The outer body of a magnetic gripper returns the magnet's flux to the work and carries the unit on a robot. Heights are from the mounting face.

- Adapter: flat, 32 mm across; central M6 screw enters 6 mm and must never reach the magnet.
- Magnet: 16 mm disc, underside at 11.05 on 0.05 mm of glue, centred.
- Pole foot: 25 mm across, underside at 12.5; needs a 1 mm gap below.
- Coil former: 30.3 mm over its tabs, from 14.5 to 24; post over the splices, 7.4 x 4, ends at 10.5.
- Working face at 25, flush with the pole.
- Epoxy resin fills the bore and the passage round these parts, up to 24.9.
- Two sleeved splices, 2.9 mm across, 3.4 mm apart, 12.2 mm off axis, above 6.5; 0.8 mm clear of steel.
- Leads leave sideways in a sleeve 8.2 wide and 4 thick, centred at 2.1.
- Flux 180 µWb; pull 98 N.
- At most 40 mm across; oil mist; 5,000 a year.

The pot is a flux path first, so it is one piece of low-carbon free-cutting steel, turned from bar. A 30.5 mm bore gives the former's tabs 0.1 mm a side. With 35 mm outside, the 2.25 mm wall has 231 mm² and carries 180 µWb at 0.78 T. The chamfered rim has 169 mm² and stays below 1.1 T.

The base adds up from the screw: 6.5 mm of full thread, tapped to 8.5 and drilled to 10, then 1 mm of floor and a 0.5 mm seat. That puts the inner floor at 11.5, 1 mm under the pole foot. A flat-bottomed drill finishes the screw hole at 10: the point of a common 118° drill, 5 mm across, would run 1.5 mm further and break into the seat. The seat is 16.2 mm across, which leaves 0.1 mm for glue round the magnet.

An oblong passage, 4.5 mm wide, is milled through the base for the splices. It meets a notch 8.5 wide and 4.2 deep that opens at the edge, so the sleeve stays below the adapter. The body is polished and nickel plated; the rim is ground bare.

The model, in build123d:

```python
"""Pot."""

import functools
from build123d import *

POT_D = 35
POT_L = 25
BORE_D = 30.5
BASE_T = 11.5
FRONT_CHAMFER = 0.4
REAR_CHAMFER = 0.3
FACE_LEAD_IN = 0.2  # at the bore's mouth, where it meets the resin
SEAT_D = 16.2  # in the floor: centres the magnet, with a glue line of 0.1
SEAT_DEPTH = 0.5
MOUNT_D = 6  # ISO 261 M6 x 1; the adapter's screw enters 6 deep, with thread locker
MOUNT_PITCH = 1
MOUNT_THREAD = 6.5  # of full form
MOUNT_TAPPED = MOUNT_THREAD + 2 * MOUNT_PITCH  # with the lead of a bottoming tap, DIN 2197 form E
MOUNT_DEPTH = MOUNT_TAPPED + 1.5 * MOUNT_PITCH
MOUNT_CHAMFER = 0.3
NOTCH_W = 8.5
NOTCH_DEPTH = 4.2
PASSAGE_R = 12.2  # from the axis to the lead passage
PASSAGE_W = 4.5
SPLICE_PITCH = 3.4  # between the two terminals in the passage
SEAT_Z = BASE_T - SEAT_DEPTH
ON_BASE = (Align.CENTER, Align.CENTER, Align.MIN)


def notch_outline():
    """The notch in the rear face: round at the passage, open at the edge."""
    with BuildSketch() as outline:
        with Locations((PASSAGE_R + POT_D / 4, 0)):
            SlotCenterToCenter(POT_D / 2, NOTCH_W)
    return outline.sketch


def post_outline(width):
    """An oblong round both splices: the passage, into which the coil former's post reaches."""
    with BuildSketch() as outline:
        with Locations((PASSAGE_R, 0)):
            SlotCenterToCenter(SPLICE_PITCH, width, rotation=90)
    return outline.sketch


@functools.cache
def make_pot():
    r, bore = POT_D / 2, BORE_D / 2
    with BuildPart() as pot:
        with BuildSketch(Plane.XZ):
            Polygon((0, 0), (r - REAR_CHAMFER, 0), (r, REAR_CHAMFER), (r, POT_L - FRONT_CHAMFER), (r - FRONT_CHAMFER, POT_L),
                    (bore + FACE_LEAD_IN, POT_L), (bore, POT_L - FACE_LEAD_IN), (bore, BASE_T), (0, BASE_T), align=None)
        revolve(axis=Axis.Z)
        with Locations((0, 0, SEAT_Z)):
            Cylinder(SEAT_D / 2, SEAT_DEPTH, align=ON_BASE, mode=Mode.SUBTRACT)
        with Locations(Plane.XY.reverse()):
            CounterSinkHole(MOUNT_D / 2, MOUNT_D / 2 + MOUNT_CHAMFER, MOUNT_TAPPED, 90)
            Hole((MOUNT_D - MOUNT_PITCH) / 2, MOUNT_DEPTH)
        extrude(notch_outline(), NOTCH_DEPTH, mode=Mode.SUBTRACT)
        extrude(post_outline(PASSAGE_W), BASE_T, mode=Mode.SUBTRACT)
    return pot.part


result = make_pot()
```
